A valve's gearbox needs 2.7 N m at its input shaft, and the person turning it, often in gloves, shouldn't need more than 100 N. Some will pull with 200 N. Design the wheel they hold.

It is fixed for good to a turned mild steel hub, 22 mm in diameter, with a 30 mm flange that the wheel's centre rests on. Measured outward from that flange, a 4 mm pin crosses the hub at 17.5 mm, and it is driven in sideways with the wheel in place, so the rim must not stand in its way. The wheel's radius can't exceed 100 mm. It lives outdoors and should be easy to see. Yearly quantity: 3,000.

At 152 mm across, the wheel needs 2.7 / 0.076 = 36 N at the rim, well under 100 N, and keeps inside the room allowed.

It is one piece of 3 mm DC01 sheet: a laser-cut blank, drawn to a shallow dish with a rim turned back 14 mm deep, the last 7.5 mm of it flat, which gives a gloved hand something to grip. The bends have a 5 mm radius at the middle of the sheet, so it draws without splitting.

Three windows are pierced after drawing, so that they don't distort. They leave three spokes 22 mm wide with 5 mm corners, and a bead pressed 2 mm high stiffens each spoke.

The rim's outer edge lies 12.5 mm from the hub's flange, which leaves 3 mm to the pin. The centre hole is 22.3 mm, for an easy fit on the hub, to which it is welded. Tumbling takes off the sharp edges, and an orange powder coat follows the weld.

CAD program (CadQuery, mm):

```python
"""Handwheel. Z points outward along the shaft from the rim's inner edge; the face of the hub's flange lies at Z = 1.5."""

from math import atan, degrees

import cadquery as cq

HAND_D = 152
HAND_W = 14
HAND_T = 3
HAND_BEND = 5
HAND_DISH = ((0, 3), (20, 3), (57, 8), (63, HAND_W - HAND_T / 2))  # middle of the sheet, from the axis to the rim
SPOKES = 3
SPOKE_W = 22
WINDOW_R = (23, 55)
WINDOW_CORNER = 5
BEAD_R, BEAD_H, BEAD_AT, BEAD_L = 6, 2, 38, 20
HUB_D = 22
HUB_PLAY = 0.3


def hand_form(side, skirt):
    """All that lies under the outer (1) or the inner (-1) face of the handwheel's sheet."""
    rim, h = HAND_D / 2 - HAND_T / 2, HAND_T / 2
    # the profile runs past the axis, so that its own end corners are trimmed off
    past = -4 * HAND_BEND
    points = [
        (past, -skirt),
        (rim, -skirt),
        (rim, HAND_DISH[-1][1]),
        *reversed(HAND_DISH[1:]),
        (past, HAND_DISH[0][1]),
    ]
    middle = cq.Wire.makePolygon([cq.Vector(x, z) for x, z in points], close=True)
    middle = middle.fillet2D(HAND_BEND, middle.Vertices())
    face = middle.offset2D(side * h)[0]
    section = (
        cq.Sketch()
        .face(face)
        .push([(-HAND_D / 2, 0)])
        .rect(HAND_D, HAND_D, mode="s")
        .reset()
    )
    form = cq.Workplane("XZ").placeSketch(section).revolve(360, (0, 0, 0), (0, 1, 0))

    (r0, z0), (r1, z1) = HAND_DISH[1:3]
    rise = (z1 - z0) / (r1 - r0)
    tilt = degrees(atan(rise))
    bead_r = BEAD_R + side * h
    bead = (
        cq.Workplane("XY")
        .cylinder(BEAD_L + 2 * bead_r, bead_r)
        .edges("%CIRCLE")
        .fillet(bead_r - 0.01)
        .rotate((0, 0, 0), (0, 1, 0), 90 - tilt)
        .translate((BEAD_AT, 0, z0 + (BEAD_AT - r0) * rise + BEAD_H - BEAD_R))
    )
    for i in range(SPOKES):
        form = form.union(bead.rotate((0, 0, 0), (0, 0, 1), i * 360 / SPOKES))
    return form


def hand_windows():
    windows = cq.Workplane("XY").circle(WINDOW_R[1]).circle(WINDOW_R[0]).extrude(HAND_W)
    spoke = cq.Workplane("XY").center(HAND_D / 4, 0).rect(HAND_D / 2, SPOKE_W).extrude(HAND_W)
    for i in range(SPOKES):
        windows = windows.cut(spoke.rotate((0, 0, 0), (0, 0, 1), i * 360 / SPOKES))
    return windows.edges("|Z").fillet(WINDOW_CORNER)


wheel = (
    hand_form(1, HAND_W)
    .cut(hand_form(-1, HAND_W))
    .intersect(cq.Workplane("XY").circle(HAND_D).extrude(2 * HAND_W))
    .cut(hand_windows())
    .cut(cq.Workplane("XY").circle((HUB_D + HUB_PLAY) / 2).extrude(HAND_W))
)

result = wheel
```
